All the cables of a robot arm pass up through the hollow input shaft of its base reducer. The shaft spins at 2,930 rpm while the arm turns ±175°. A tube is needed between the two, 300 a year.

- It is fixed to the reducer's rear cap, which turns with the arm: flat face (Z = 0), four M3 threads 5.8 mm deep on a 65 mm circle.
- The shaft's bore is 36 mm. It starts half a millimetre from the cap's face, and the pulley on its far end finishes at Z = 84.
- Harness: ten cables of 4 to 5.5 mm and two 3 mm wires, which twist against the tube as the arm turns. Their connectors, up to about 9 × 19 mm across, are threaded through one at a time.
- The tube must never touch the shaft, and must not chafe the cables.

Cables that twist against a wall for years want a smooth, slippery one, so the tube is acetal, turned from bar in one piece with its flange.

It has to fit between shaft and harness. An outside of 34.5 mm leaves 0.75 mm all round in the 36 mm bore, and a 2 mm wall leaves a 30.5 mm way. The cables' diameters squared add up to about 200 mm², against 930 for the bore, so the harness fills a fifth of it and can twist freely. The largest connectors, 21 mm from corner to corner, still pass.

The tube runs to Z = 85, 1 mm past the pulley, so no cable meets a spinning edge. The mouth at the flange has a 2 mm chamfer where the harness bends away. The mouth at the pulley end is rounded inside to a 1 mm radius: there the tube turns round cables that come from the fixed base, and a 0.3 mm chamfer like that on the outer edge could chafe them. The 2 mm wall has room for both, with 0.7 mm of flat left between them. The flange is 73 mm across and 3 mm thick. Four M3×8 screws hold it and bite 5 mm.

The part in CadQuery (millimetres):

```python
"""J1 sleeve."""

import cadquery as cq

CLEAR = {3: 3.4, 4: 4.5, 5: 5.5}

# AC servo
BELT_LINE = 20.5

# Open hollow strain wave unit
NOSE = 21
REAR = "6809"
BORE = 36
LENGTH = 32

# HTD belt
BELT_WIDTH = 15

COLLAR_SEAT = 2
PULLEY_GAP = 0.5
SLEEVE_FLANGE = 3
MOUTH_RADIUS = 1  # inside the pulley end, where the tube turns round the cables
REAR_BOSS = 10
BEARINGS = {"6810": (50, 65, 7), "6809": (45, 58, 7)}
SPLINE_SEAT = 62
J2_PLATE = 75

collar_end = NOSE + PULLEY_GAP + COLLAR_SEAT
reach = J2_PLATE + BELT_LINE - SPLINE_SEAT - collar_end  # to the middle of the belt
teeth_end = reach + BELT_WIDTH / 2 + 1
sleeve_pcd = BEARINGS[REAR][1] + 7


def sleeve(gap, wall):
    """Keeps the harness off the spinning input shaft and pulley; z = 0 lies on the reducer's rear cap."""
    outside = BORE / 2 - gap
    inside = outside - wall
    flange = sleeve_pcd / 2 + 4
    end = collar_end + teeth_end + 1 + LENGTH + REAR_BOSS
    return (
        cq.Workplane("XZ")
        .polyline([
            (inside, 2 - SLEEVE_FLANGE),
            (inside + 2, -SLEEVE_FLANGE),
            (flange - 0.3, -SLEEVE_FLANGE),
            (flange, 0.3 - SLEEVE_FLANGE),
            (flange, 0),
            (outside, 0),
            (outside, end - 0.3),
            (outside - 0.3, end),
            (inside, end),
        ])
        .close()
        .revolve(360, (0, 0), (0, 1))
        .faces(">Z")
        .edges(cq.selectors.RadiusNthSelector(0))
        .fillet(MOUTH_RADIUS)
        # screw holes
        .faces("<Z")
        .workplane(origin=(0, 0, -SLEEVE_FLANGE))
        .polarArray(sleeve_pcd / 2, 45, 360, 4)
        .hole(CLEAR[3], SLEEVE_FLANGE + 0.5)
    )


result = sleeve(0.75, 2)
```
